To free a bent bar, the user of a hydraulic rebar bender swings this hand lever, which turns a valve spool about a vertical axis.

- It fits a 7 mm hole through the spool's 13 mm head. The hole crosses the spool's axis 42 mm above the tool's axis and rises outward at 28 degrees. On the far side it ends at a spot face 4.5 mm from the crossing.
- An M6 set screw comes down the spool's axis onto the part, and must keep it from sliding out.
- Turning the spool takes an estimated 0.9 N m. The hand may need no more than 30 N.
- The part must also bear 30 N at its end with the spool against its stop.
- For storage, nothing may stand more than 128 mm above the tool's axis.
- Used outdoors in cement dust, with dirty hands.
- Quantity: 3,000 a year.

Length decides the hand force. The grip lies between 68 and 120 mm from the spool's axis, measured along the lever. Its middle has an arm of 94 x cos 28° = 83 mm, so 0.9 N m takes about 11 N, well under 30. The end rises to about 103 mm above the tool's axis, inside the 128 allowed.

The shank is 6.92 mm for the 7 mm hole and reaches through to the spot face. A groove 2 mm wide and 6 mm in diameter takes the tip of the set screw, so the lever cannot pull out.

That groove is the thinnest section. With 30 N at the end it sees at most 30 x 0.117 = 3.5 N m, or 165 MPa, which hardened 42CrMo4 carries easily.

Every section is round, so I turn it from 12 mm bright bar. The 8 mm rod swells to 11 mm at the grip. Chrome plating resists rust.

The model, in build123d:

```python
"""Lever, drawn upright: z runs outward along it, from 0 where it crosses the spool's axis."""

from build123d import *

LEVER_L = 120
LEVER_PIN = 7
LEVER_SECTION = [(-5, 0), (-5, LEVER_PIN - 0.08, 0.5), (10, LEVER_PIN - 0.08), (12, 8), (28, 8), (28, 12, 0.5), (30, 12, 0.5), (30, 8), (62, 8), (68, 10.5),
                 (LEVER_L, 11, 1), (LEVER_L, 0)]
LEVER_GROOVE = (3.35, 5.35, 6)  # takes the tip of the lever screw


def outline(points):
    """A face from corners, rounded where they have a radius."""
    face = Face(Wire.make_polygon([p[:2] for p in points]))
    for u, v, radius in (p for p in points if len(p) == 3):
        face = face.fillet_2d(radius, [face.vertices().sort_by_distance((u, v, 0))[0]])
    return face if face.normal_at().Z > 0 else -face


def chamfered(section):
    """The corners of a turned section, with its chamfers drawn out."""
    sign, corners = lambda v: (v > 1e-6) - (v < -1e-6), []
    for k, (z, d, *c) in enumerate(section):
        for zn, dn, *_ in (section[k - 1], section[(k + 1) % len(section)]) if c else ():
            along = abs(zn - z) > abs(dn - d)
            corners.append((z + along * c[0] * sign(zn - z), d + (not along) * 2 * c[0] * sign(dn - d)))
        corners += [] if c else [(z, d)]
    return corners


def turned(section, axis=Axis.X):
    face = outline([(z, d / 2) for z, d in chamfered(section)])
    revolve(face if axis == Axis.X else Plane.ZX * face, axis)


def groove(start, end, d, to, axis=Axis.X):
    face = outline([(start, d / 2), (end, d / 2), (end, to / 2), (start, to / 2)])
    revolve(face if axis == Axis.X else Plane.ZX * face, axis, mode=Mode.SUBTRACT)


with BuildPart() as lever:
    turned(LEVER_SECTION, Axis.Z)
    groove(*LEVER_GROOVE, LEVER_PIN, Axis.Z)

result = lever.part
```
